Needed: the rear end piece of a servo motor, 12,000 a year. It holds the rear bearing and the encoder, and gives off heat. Stations run rearward from the housing's rear face.
- Housing: bore 164 H7 for 6.5 mm from the rear face, then 162 mm; outline 178 mm across flats, with arms 122 mm wide; M8 threads at (78, 52) and every quarter turn; 4 mm dowel at (42, 83), 3 mm proud.
- A steel bearing liner, 80.09 mm outside, is shrunk in from -16 to 7 mm. It carries 690 N radial; a spring behind the bearing pushes rearward with 195 N.
- The shaft's 20 mm neck passes through.
- The encoder's spring is screwed down at (±38, 0), station 17, with M3.
- Cap: bore 86 mm, flange 115 mm across, its gasket on station 13.5; M3 screws on a 106 mm circle at 30°, 150° and 270°. A connector and its cable stand above it, at 90°.
- Frame at 95 °C in 40 °C air; IP65.

Fins, ribs and screw bosses in one thin-walled piece call for die casting, in A380. Most walls are 4 to 5 mm. Spigot and liner seat are turned in one chucking, so the bearing is true to the housing.

The liner seat is 80 mm and grips over 13 mm only. Behind that it is undercut by 0.15 mm, because the floor and six ribs stiffen the boss there and would squeeze the liner to a cone. The floor behind the spring has a 24 mm hole for the neck.

Seventeen fins stand 18° apart outside the cap's flange, 28 mm high, 5.4 mm thick at the root and 3 at the tip, so they leave the die. The three places around 90° stay empty for the connector and its cable. An 85.9 mm land centres the cap. The 164 mm spigot carries a 2 mm O-ring, squeezed by 0.4 mm.

The part in CadQuery (millimetres):

```python
"""Rear shield. z runs rearward; the housing's rear face, station 0 of the brief, is at z = 148."""

import math
import cadquery as cq

PITCH = {3: 0.5, 4: 0.7, 5: 0.8, 8: 1.25, 12: 1.75}
CLEAR = {3: 3.4, 4: 4.5, 5: 5.5, 8: 9}
LEAD_IN = 0.5
DRAFT = 1
FLATS, ARM, ARM_R, NOTCH_R = 178, 122, 3, 10
HOUSING_END = 148
TIE_AT = (78, 52)
DOWEL_AT = (42, 83)
DOWEL_HOLE = (4.2, 4)
BORE_D = 164
SPIGOT_D, SPIGOT_L, SPIGOT_IN = BORE_D, 6, 76.5  # js6 in the housing's H7 bore: centres the rear bearing
ORING_ROOT = 160.8
ORING_GROOVE = 2.6
ORING_AT = 2.7
RIB_W = 4
RIBS = 6
PLATE_END, HUB_END, HUB_D = 155, 161.5, 115
FIN_PITCH, FINS, FIN_END = 18, 17, 183
FIN_ROOT_T, FIN_TIP_T, FIN_ROOT, FIN_TIP, FIN_BLEND = 5.4, 3, (58.8, 82), (61, 80.5), 1.5
PAD_AT, PAD_D, PAD_DEPTH = (70, 39.5), 8, 0.3
REAR_BEARING, REAR_BEARING_Z = (30, 72, 19), 133  # 6306
REAR_BOSS_R, REAR_FLOOR, REAR_POCKET, REAR_HOLE = 44, 150, (52, 157.5), 24
LINER_SEAT_D = 80
LINER_GRIP_L, LINER_RELIEF = 13, 0.15  # the seat is undercut where floor and ribs stiffen the boss, so that the liner stays cylindrical
WAVE_ROOM = 3
LAND_D, LAND_Z, WELL_R, WELL_Z, SCREW_BOSS_D = 85.9, 165, 38, 159, 7
CAP_SCREW_PCD, CAP_SCREW_ANGLES = 106, (30, 150, 270)
SMALL_THREAD_L = 6.5
LEAF_SPAN = 76


def polar(radius, angle):
    return radius * math.cos(math.radians(angle)), radius * math.sin(math.radians(angle))


def turned_by(point, angle):
    return polar(math.hypot(*point), math.degrees(math.atan2(point[1], point[0])) + angle)


def lean(height, angle=DRAFT):
    return height * math.tan(math.radians(angle))


TIE_HOLES = [turned_by(TIE_AT, 90 * k) for k in range(4)]
CAP_HOLES = [polar(CAP_SCREW_PCD / 2, a) for a in CAP_SCREW_ANGLES]
LEAF_EARS = [(LEAF_SPAN / 2, 0), (-LEAF_SPAN / 2, 0)]


def copies(shape, points, z):
    """The shape, repeated at each of the points at the height z."""
    return cq.Workplane(origin=(0, 0, z)).pushPoints(points).eachpoint(lambda loc: shape.moved(loc))


def cone(bottom_r, top_r, height):
    return cq.Solid.makeCone(bottom_r, top_r, height)


def turned(points, radius=0, rounded=()):
    """A half section (r, z), revolved; the corners listed in rounded get the radius."""
    half = cq.Wire.makePolygon([cq.Vector(r, 0, z) for r, z in points], close=True)
    if rounded:
        half = half.fillet2D(radius, [v for v in half.Vertices() if any(math.dist((v.X, v.Z), p) < 1e-4 for p in rounded)])
    return cq.Workplane("XZ").add(half).toPending().revolve(360, (0, 0, 0), (0, 1, 0))


def drill_depth(size, thread_l):
    return thread_l + 3 * PITCH[size]


def tap_tool(size, thread_l):
    """A blind tapped hole that goes down from z = 0: the thread, then the tap drill and its point."""
    core, deep = round(size - PITCH[size], 1) / 2, drill_depth(size, thread_l)
    return turned([(0, 0), (size / 2, 0), (size / 2, -thread_l), (core, -thread_l), (core, -deep), (0, -deep - lean(core, 20))])


def cross_outline():
    """The housing's outline: a square whose corners step in to clear the mounting bolts."""
    inner = FLATS / 2 - 1
    return (
        cq.Sketch()
        .rect(FLATS, ARM)
        .rect(ARM, FLATS)
        .clean()
        .vertices(cq.selectors.BoxSelector((-inner, -inner, -1), (inner, inner, 1)))
        .fillet(NOTCH_R)
        .reset()
        .vertices(">X or <X or >Y or <Y")
        .fillet(ARM_R)
        .reset()
    )


def spigot(face, way):
    """A shield's spigot from its seating face outward, with the O-ring groove and a lead-in."""
    near, far = ORING_AT - ORING_GROOVE / 2, ORING_AT + ORING_GROOVE / 2
    steps = [(SPIGOT_D / 2, 0), (SPIGOT_D / 2, near), (ORING_ROOT / 2, near), (ORING_ROOT / 2, far), (SPIGOT_D / 2, far),
             (SPIGOT_D / 2, SPIGOT_L - LEAD_IN), (SPIGOT_D / 2 - LEAD_IN, SPIGOT_L)]
    return [(r, face + way * h) for r, h in steps]


def rib(inner, outer, foot, top):
    """A drafted radial rib along x, from the height foot to the height top."""
    tip = RIB_W / 2 - lean(abs(top - foot), 2)
    return (
        cq.Workplane("YZ")
        .workplane(offset=inner)
        .polyline([(-RIB_W / 2, foot), (RIB_W / 2, foot), (tip, top), (-tip, top)])
        .close()
        .extrude(outer - inner)
    )


REAR_SEAT_END = REAR_BEARING_Z + REAR_BEARING[2] + WAVE_ROOM
LINER_Z = REAR_BEARING_Z - 1
LINER_GRIP_END, LINER_RELIEF_R = LINER_Z + LINER_GRIP_L, LINER_SEAT_D / 2 + LINER_RELIEF
REAR_SEAT = [(LINER_SEAT_D / 2 + LEAD_IN, LINER_Z), (LINER_SEAT_D / 2, LINER_Z + LEAD_IN), (LINER_SEAT_D / 2, LINER_GRIP_END),
             (LINER_RELIEF_R, LINER_GRIP_END + 1), (LINER_RELIEF_R, REAR_SEAT_END), (REAR_HOLE / 2, REAR_SEAT_END)]
REAR_INSIDE = [(SPIGOT_IN, HOUSING_END - SPIGOT_L), (SPIGOT_IN - 0.5, REAR_FLOOR), (REAR_POCKET[0] + 0.5, REAR_FLOOR), REAR_POCKET,
               (REAR_BOSS_R + 1, REAR_POCKET[1]), (REAR_BOSS_R, LINER_Z)]
REAR_WELL = [(REAR_HOLE / 2, WELL_Z), (WELL_R, WELL_Z), (WELL_R + 0.5, LAND_Z)]
REAR_LAND = [(LAND_D / 2 - LEAD_IN, LAND_Z), (LAND_D / 2, LAND_Z - LEAD_IN), (LAND_D / 2, HUB_END), (HUB_D / 2, HUB_END)]


def fin():
    """One cooling fin along x, tied to the hub by a low web, on a patch of the plate that it blends into."""
    side = (
        cq.Workplane("XZ")
        .polyline([(HUB_D / 2 - 2, PLATE_END), (FIN_ROOT[1], PLATE_END), (FIN_TIP[1], FIN_END), (FIN_TIP[0], FIN_END),
                   (FIN_ROOT[0], HUB_END - 1), (HUB_D / 2 - 2, HUB_END - 1)])
        .close()
        .extrude(FIN_ROOT_T, both=True)
    )
    end = (
        cq.Workplane("YZ")
        .polyline([(-FIN_ROOT_T / 2, PLATE_END), (FIN_ROOT_T / 2, PLATE_END), (FIN_TIP_T / 2, FIN_END), (-FIN_TIP_T / 2, FIN_END)])
        .close()
        .extrude(FLATS)
    )
    patch = cq.Workplane(origin=(HUB_D / 2 - 2, 0, PLATE_END - 1)).box(
        FIN_ROOT[1] - HUB_D / 2 + 2 + 2 * FIN_BLEND, FIN_ROOT_T + 4 * FIN_BLEND, 1, centered=(False, True, False))
    return (
        side.intersect(end)
        .edges()
        .filter(lambda e: e.Length() > 10 and (e.Center().z > FIN_END - 0.1 or e.Center().x > FIN_TIP[1]))
        .fillet(1.2)
        .union(patch)
        .edges()
        .filter(lambda e: abs(e.Center().z - PLATE_END) < 0.01 and abs(e.Center().y) < FIN_ROOT_T / 2 + 0.1
                and HUB_D / 2 < e.Center().x < FIN_ROOT[1] + 0.1)
        .fillet(FIN_BLEND)
    )


def rear_body(inside, outside):
    """The rear shield's plate, hub, ribs and fins, between the given outlines of its two sides."""
    plate_from = inside[0][1]
    blade = fin().val()
    web = rib(REAR_BOSS_R - 1, SPIGOT_IN + 1, REAR_POCKET[1] + 1, HOUSING_END - 3).val()
    above_plate = turned([(HUB_D / 2 - 2, REAR_FLOOR + 1), (SPIGOT_IN + 2, REAR_FLOOR + 1), (SPIGOT_IN + 2, LAND_Z), (HUB_D / 2 - 2, LAND_Z)])
    land, boss_h = outside[2][1], REAR_POCKET[1] + 1 - REAR_FLOOR
    ear_h = land - WELL_Z + 1
    points = [*inside, *outside, (HUB_D / 2 + 0.3, PLATE_END), (FLATS / 2 - 3, PLATE_END), (FLATS / 2 - 3, plate_from)]

    body = (
        cq.Workplane(origin=(0, 0, plate_from))
        .placeSketch(cross_outline())
        .extrude(PLATE_END - plate_from, taper=1.5 * DRAFT)
        .faces(">Z")
        .edges()
        .fillet(0.8)
        .cut(cq.Workplane().circle(FLATS / 2 - 4).extrude(2 * PLATE_END))
    )
    body = body.union(cq.Workplane().polarArray(0, 0, 360, RIBS).eachpoint(lambda loc: web.moved(loc)))
    body = body.cut(above_plate).union(turned(points, 1.5, REAR_INSIDE[1:5]))
    body = body.union(copies(cone(SCREW_BOSS_D / 2, SCREW_BOSS_D / 2 + lean(boss_h, 2), boss_h), CAP_HOLES, REAR_FLOOR))
    body = body.union(copies(cone(SCREW_BOSS_D / 2 + lean(ear_h, 2), SCREW_BOSS_D / 2, ear_h), LEAF_EARS, WELL_Z - 1))
    # none under the signal receptacle
    body = body.union(
        cq.Workplane().polarArray(0, 90 + 2 * FIN_PITCH, FIN_PITCH, FINS, fill=False).eachpoint(lambda loc: blade.moved(loc)))
    # ejector pads
    pad = cone(PAD_D / 2, PAD_D / 2 + lean(FIN_BLEND, 3), FIN_BLEND)
    return body.cut(copies(pad, [(side * PAD_AT[0], PAD_AT[1]) for side in (1, -1)], PLATE_END - PAD_DEPTH))


body = rear_body([*spigot(HOUSING_END, -1), *REAR_INSIDE, *REAR_SEAT], [*REAR_WELL, *REAR_LAND])
small = tap_tool(3, SMALL_THREAD_L).val()
shield = (
    body.copyWorkplane(cq.Workplane(origin=(0, 0, PLATE_END)))
    .pushPoints(TIE_HOLES)
    .hole(CLEAR[8])
    .cut(cq.Workplane(origin=(*DOWEL_AT, HOUSING_END)).circle(DOWEL_HOLE[0] / 2).extrude(DOWEL_HOLE[1]))
    .cut(copies(small, CAP_HOLES, HUB_END))
    .cut(copies(small, LEAF_EARS, LAND_Z))
)

result = shield
```
